Closes a pneumatic gripper's cylinder and stands on the robot's adapter. Heights are from the adapter's face, radii from the central axis.
- Adapter: three M6 bolts on a 100 mm circle; at two of them a 5 mm pin, 47.5 mm out and 18 mm beside the bolt's line.
- Housing: starts at 8.5 mm with a 90 mm bore. Six M5 threads lie 52 mm out, 14.5 mm either side of lines midway between the bolts. One 5 mm pin sticks out 5 mm, mirroring an adapter pin about its bolt's line.
- Piston: its 89.7 mm rim must stop at 12.5 mm. A 40 mm hub hangs 7.5 mm below the rim.
- Air for the room under the piston: a 3 mm hole in the housing, 47 mm out along the third bolt's line and 20 mm beside it. An O-ring in a 7 mm seat in the housing's face surrounds it and seals on the cover.
- Pressure up to 8 bar; coolant outside.
- 300 a year.

The cover has to centre on the bore, seal it, stop the piston and bring in air. I turn it from 7075-T6 and mill the outline and holes.

A spigot 89.94 mm across and 4 mm high enters the bore. Its groove squeezes a 1.5 mm O-ring by 23%. The spigot's top, at 12.5 mm, is the piston's stop.

Inside it, an 82 mm recess goes down to 4 mm, which leaves 1 mm under the hub at the stop. The adapter backs up the 4 mm floor against the air pressure.

Air goes down a 3 mm hole, then across through a 3.3 mm drilling at 4.5 mm height that breaks into the recess. The drilling's outer end is tapped M4 for a plug.

The countersinks let the M5 heads lie 1.5 mm below the face, clear of the adapter.

The model, in CadQuery:

```python
"""Base cover."""

import math
import cadquery as cq

ARMS = (0, 120, 240)
FLATS = (60, 180, 300)
PORT_FLAT = FLATS[0]
LABEL_FLAT = FLATS[1]
LEAD_IN, BREAK = 0.5, 0.3
G18 = 9.728  # the major diameter of G1/8, ISO 228
TAP_DRILL = {4: 3.3, 5: 4.2, 8: 6.8, G18: 8.8}
CLEARANCE = {4: 4.3, 5: 5.5, 6: 6.6, 8: 8.4}
PIN_SLIP = 0.03
CORD_GROOVE_W = 2
CORD_GROOVE_DEPTH = 1.15
BASE_T = 8.5
BASE_CHAMFER = 0.7
BODY_D, FLAT_R, ARM_FLAT_R = 126, 56, 58
GROOVE_W, GROOVE_ROOT = 12, 51
MOUNT_R = 50  # three ISO 4762 M6 bolts, class 8.8 at 9 N m, to the robot's adapter
ROBOT_PIN_D, ROBOT_PIN_AT, ROBOT_PIN_DEPTH = 5, (47.5, 18), 6  # H7 holes for the adapter's ISO 2338 pins
BASE_PIN_D = 5
BASE_PIN_AT = (47.5, -18)
BASE_PIN_DEPTH = 5.5
BASE_SCREW_AT = (52, 14.5)
BASE_SCREW_SUNK = 1.5
BORE = 90
SPIGOT_D, SPIGOT_H, SPIGOT_GROOVE_Z = BORE - 0.06, 4, 9.5
RECESS_D, RECESS_FLOOR = 82, 4
AIRWAY_D = 3
PORT_A = (-20, 17)
DOWN_A_R = 47
CROSS_Z = 4.5
CROSS_END_R = 34
PLUG_THREAD = 5
UNDER = cq.Workplane(cq.Plane(origin=(0, 0, 0), xDir=(1, 0, 0), normal=(0, 0, -1)))
TOP = cq.Workplane("XY", origin=(0, 0, BASE_T))


def turned(angle, x, y):
    c, s = math.cos(math.radians(angle)), math.sin(math.radians(angle))
    return (x * c - y * s, x * s + y * c)


def around(angles, x, y=0, mirrored=False):
    return [turned(a, x, side * y) for a in angles for side in ((-1, 1) if mirrored else (1,))]


def from_below(points):
    """The points as seen on UNDER, whose y axis runs the other way."""
    return [(x, -y) for x, y in points]


MOUNT_HOLES = around(FLATS, MOUNT_R)
ROBOT_PINS = around(FLATS[1:], *ROBOT_PIN_AT)
BASE_PIN = turned(LABEL_FLAT, *BASE_PIN_AT)
BASE_SCREWS = around(ARMS, *BASE_SCREW_AT, mirrored=True)
DOWN_A = turned(PORT_FLAT, DOWN_A_R, PORT_A[0])


def base_section():
    top, root = BASE_T + SPIGOT_H, BORE / 2 - CORD_GROOVE_DEPTH
    return [(0, 0), (BODY_D / 2, 0), (BODY_D / 2, BASE_T), (SPIGOT_D / 2, BASE_T), (SPIGOT_D / 2, SPIGOT_GROOVE_Z), (root, SPIGOT_GROOVE_Z),
            (root, SPIGOT_GROOVE_Z + CORD_GROOVE_W), (SPIGOT_D / 2, SPIGOT_GROOVE_Z + CORD_GROOVE_W), (SPIGOT_D / 2, top - LEAD_IN),
            (SPIGOT_D / 2 - LEAD_IN, top), (RECESS_D / 2, top), (RECESS_D / 2, RECESS_FLOOR), (0, RECESS_FLOOR)]


BASE_CSINK_D = 2.24 * 5 + 2 * BASE_SCREW_SUNK  # for ISO 10642 M5

cover = cq.Workplane("XZ").polyline(base_section()).close().revolve(360, (0, 0), (0, 1))

# Flats and arm grooves
for r, start in ((ARM_FLAT_R, ARMS[0]), (FLAT_R, FLATS[0])):
    cover = cover.cut(
        cq.Workplane("XY")
        .polarArray(r, start, 360, 3)
        .rect(BODY_D, BODY_D, centered=(False, True))
        .extrude(BASE_T + SPIGOT_H)
    )
cover = cover.cut(
    cq.Workplane("XY")
    .polarArray(GROOVE_ROOT + GROOVE_W, ARMS[0], 360, 3)
    .slot2D(2 * GROOVE_W, GROOVE_W)
    .extrude(BASE_T + SPIGOT_H)
)
cover = cover.faces("<Z").edges().chamfer(BASE_CHAMFER)

# Screw and pin holes
cover = (
    cover.copyWorkplane(UNDER)
    .pushPoints(from_below(BASE_SCREWS))
    .cskHole(CLEARANCE[5], BASE_CSINK_D, 90, BASE_T)
    .copyWorkplane(UNDER)
    .pushPoints(from_below(MOUNT_HOLES))
    .hole(CLEARANCE[6], BASE_T)
    .copyWorkplane(UNDER)
    .pushPoints(from_below(ROBOT_PINS))
    .cskHole(ROBOT_PIN_D, ROBOT_PIN_D + 2 * BREAK, 90, ROBOT_PIN_DEPTH)
    .copyWorkplane(TOP)
    .pushPoints([BASE_PIN])
    .cskHole(BASE_PIN_D + PIN_SLIP, BASE_PIN_D + PIN_SLIP + 2 * BREAK, 90, BASE_PIN_DEPTH)
)

# Airway A, down and across into the recess
cover = cover.copyWorkplane(TOP).pushPoints([DOWN_A]).hole(AIRWAY_D, BASE_T - CROSS_Z)
cross = (
    cq.Workplane("XY", origin=(0, PORT_A[0], CROSS_Z))
    .polyline([
        (FLAT_R, 0),
        (FLAT_R, 4 / 2),
        (FLAT_R - PLUG_THREAD, 4 / 2),
        (FLAT_R - PLUG_THREAD, TAP_DRILL[4] / 2),
        (CROSS_END_R, TAP_DRILL[4] / 2),
        (CROSS_END_R - 0.3 * TAP_DRILL[4], 0),
    ])
    .close()
    .revolve(360, (0, 0), (1, 0))
    .rotate((0, 0, 0), (0, 0, 1), PORT_FLAT)
)

result = cover.cut(cross)
```
